- Turns the rotation of a lead screw into the travel of a knife carriage above it.
- Datum: the screw's axis, level, running fore and aft. The screw is M8 x 1.25, left-hand, stainless, and cannot move along its axis.
- The carriage has an upright 14 mm through bore, from 24.3 to 34 mm above the datum. Nothing may stand above the bore's top.
- Between them is the fixed base, with a slot 16 mm wide. The base's underside is 26 mm below the datum.
- The carriage travels 30 mm and is locked separately before cutting.
- Force along the screw: 20 N.
- -35 to 30 °C, light grease, 70% ethanol at cleaning.
- It must go in from above, with the carriage in place.
- One per machine, 150 machines a year.

Going in from above, through a round bore and a slot, suggests a plain round peg with a cross thread. I turn it from brass, which runs well on the stainless screw with little grease.

The peg is 13.96 mm in diameter, a sliding fit in the carriage and 1 mm clear of the slot on each side. It is 43 mm long: flush with the carriage on top and 9 mm below the screw's axis. Both ends are chamfered to find the bore.

The M8 left-hand thread goes straight across, so it has about 11 turns and 3 mm of brass on either side. Once the screw is in, the peg can neither turn nor lift, and needs no other fixing.

The 20 N acts 24.3 mm below the carriage: 486 N·mm, or under 2 MPa. The 0.04 mm fit, over 9.2 mm of bearing length, lets the peg lean by about 0.13 mm each way at the screw. That is 0.25 mm of backlash, a fifth of a turn, acceptable because the carriage is locked before cutting.

CAD program (CadQuery, mm):

```python
"""Lead nut."""

import cadquery as cq

GEAR_Z = 26
CARRIAGE_TOP = 60
LEAD_NUT_D = 14

# (diameter, z)
LEAD_NUT = [(0, -9), (LEAD_NUT_D - 1, -9), (LEAD_NUT_D - 0.04, -8.5), (LEAD_NUT_D - 0.04, CARRIAGE_TOP - GEAR_Z - 0.5), (LEAD_NUT_D - 1, CARRIAGE_TOP - GEAR_Z), (0, CARRIAGE_TOP - GEAR_Z)]

nut = (
    cq.Workplane("XZ")
    .polyline([(d / 2, z) for d, z in LEAD_NUT])
    .close()
    .revolve(360, (0, 0), (0, 1))
)

# M8 left-hand: clockwise brings the knife in
nut = nut.cut(cq.Workplane("YZ").circle(8 / 2).extrude(LEAD_NUT_D, both=True))

result = nut
```
